Each of three small motors in a flying toy slides up into a round pod, and this part closes the pod from below. Take the motor's axis and the pod's rim as datum, with z up.

The pod is 10.4 mm across outside. Three barbs stand 0.45 mm proud of it, 1.9 mm wide, with flat tops at z 2.5, at 60°, 180° and 300° from the lead exit. The motor, 8.5 mm across and 3.8 g, ends at z −3.4. Behind it goes a foam ring, 8.2 mm across and 1 mm thick, to be squeezed to 0.7 mm.

Two 0.8 mm leads come out of the motor's end near the axis. They must turn sideways with a bend radius of 2.4 mm and then rise beside the can at 0°. In a 1 m fall the motor drives down on this part. It must come off for service. Nothing may reach below z −10. We need 300,000 a year.

The fastening has to go on in one push and come off again, so I use a snap-on cup in PP, injection moulded.

Three windowed ears, 0.72 mm thick, hook over the barbs. The cup is notched behind each ear, which frees 5.4 mm of it to bend. Passing the barb spreads an ear by about 0.4 mm. The ear is curved with the pod, so the two legs beside its window reach 0.62 mm from their neutral axis, more than half their thickness. At the window's edge, 3.9 mm up, the strain is 3 × 0.62 × 0.4 / 3.9² = 4.9 %, which PP stands for the moment of snapping.

The cup's wall stops 0.25 mm short of the pod's rim, so the foam, not the rim, presses the ears back against the barbs and takes up the play.

The leads need more depth than the foam leaves. A well 5.8 mm across and 2.3 mm deep gives them room to turn, and a shallow dome covers it from below. They leave through a slit 1.8 mm wide, just over two leads side by side. The mould's core forms the slit.

CAD program (CadQuery, mm):

```python
"""Motor cap. Its lead slit lies along +x. The dome under it holds the leads' bend. The underside of the cup's floor lies at z = 0 and the pod's rim at z = 5."""

from math import radians, tan
import cadquery as cq

WALL = 0.75
DRAFT = tan(radians(0.6))
CAN_D = 8.5
PAIR_WAY = 1.8
POD_R = 5.2
CAP_HEIGHT = 5
CAP_FLOOR = 0.9
CAP_BORE = CAN_D + 0.2
CAP_RIM = CAP_HEIGHT - 0.25  # the cap is pushed this far past its latches, and the pad presses it back against them
LATCHES = (60, 180, 300)  # from the lead slit
EAR_WIDTH, EAR_THICK, EAR_FOOT, EAR_TOP, EAR_WINDOW = 4.4, 0.72, 2, 9, 2.2
EAR_ROOT = 3.6  # the cup is notched behind each ear, which bends from here up
WELL_R, WELL_DEPTH, DOME_R = 2.9, 1.4, 2.5  # the leads turn in a well under the motor
BARB_TOP = 2.5


def turned(points):
    """A ring or body about z."""
    return cq.Workplane("XZ").polyline(points).close().revolve(360, (0, 0, 0), (0, 1, 0))


def block(x, y, length, width, z0, z1):
    """A rib or pad, length x width at z0, that widens toward z1 by its draft."""
    grow = DRAFT * abs(z1 - z0)
    return (
        cq.Workplane("XY", origin=(x, y, z0))
        .rect(length, width)
        .workplane(offset=z1 - z0)
        .rect(length + 2 * grow, width + 2 * grow)
        .loft(ruled=True)
    )


def ear_window():
    return block(POD_R + 1, 0, 8, EAR_WINDOW, CAP_HEIGHT + BARB_TOP, 0)


def ear_notch():
    return block(POD_R, 0, 3.4, EAR_WIDTH + 0.8, EAR_ROOT, CAP_RIM + 1)


def cap_slit():
    """The leads leave the cap here."""
    return block(WELL_R + 1.8, 0, 4, PAIR_WAY, -WELL_DEPTH - 2, EAR_TOP + 1).union(
        block(WELL_R, 0, 3, PAIR_WAY - 0.1, 0.05 - WELL_DEPTH, EAR_TOP)
    )


def cup():
    """The cup with its three ears, without well, dome and slit. It stands on z = 0."""
    bore, inside, outside = CAP_BORE / 2, POD_R + 0.1, POD_R + 0.1 + EAR_THICK
    cap = (
        turned([(0, 0), (POD_R - 0.06, 0), (POD_R, CAP_RIM), (0, CAP_RIM)])
        .faces("<Z")
        .edges()
        .fillet(0.5)
    )
    for angle in LATCHES:
        cap = cap.cut(ear_notch().rotate((0, 0, 0), (0, 0, 1), angle))
    ear = (
        turned([(POD_R - 0.4, EAR_FOOT), (outside - 0.4, EAR_FOOT), (outside + 0.05, EAR_FOOT + 0.8), (outside - 0.02, EAR_TOP), (inside + 0.3, EAR_TOP),
                (inside + 0.04, EAR_TOP - 0.6), (inside - 0.01, EAR_ROOT), (POD_R - 0.4, EAR_ROOT)])
        .intersect(block(POD_R, 0, 6, EAR_WIDTH, EAR_TOP + 1, 0))
        .cut(ear_window())
    )
    for angle in LATCHES:
        cap = cap.union(ear.rotate((0, 0, 0), (0, 0, 1), angle))
    return cap.cut(turned([(0, CAP_FLOOR), (bore, CAP_FLOOR), (bore + 0.04, CAP_RIM - 0.4), (bore + 0.25, CAP_RIM), (0, CAP_RIM)]))


low = -WELL_DEPTH - WALL
result = (
    cup()
    .union(turned([(0, low), (DOME_R, low), (POD_R - 0.65, 0), (0, 0)]))
    .cut(turned([(0, -WELL_DEPTH), (WELL_R - 0.8, -WELL_DEPTH), (WELL_R, 0.8 - WELL_DEPTH), (WELL_R + 0.05, CAP_FLOOR + 1), (0, CAP_FLOOR + 1)]))
    .cut(cap_slit())
)
```
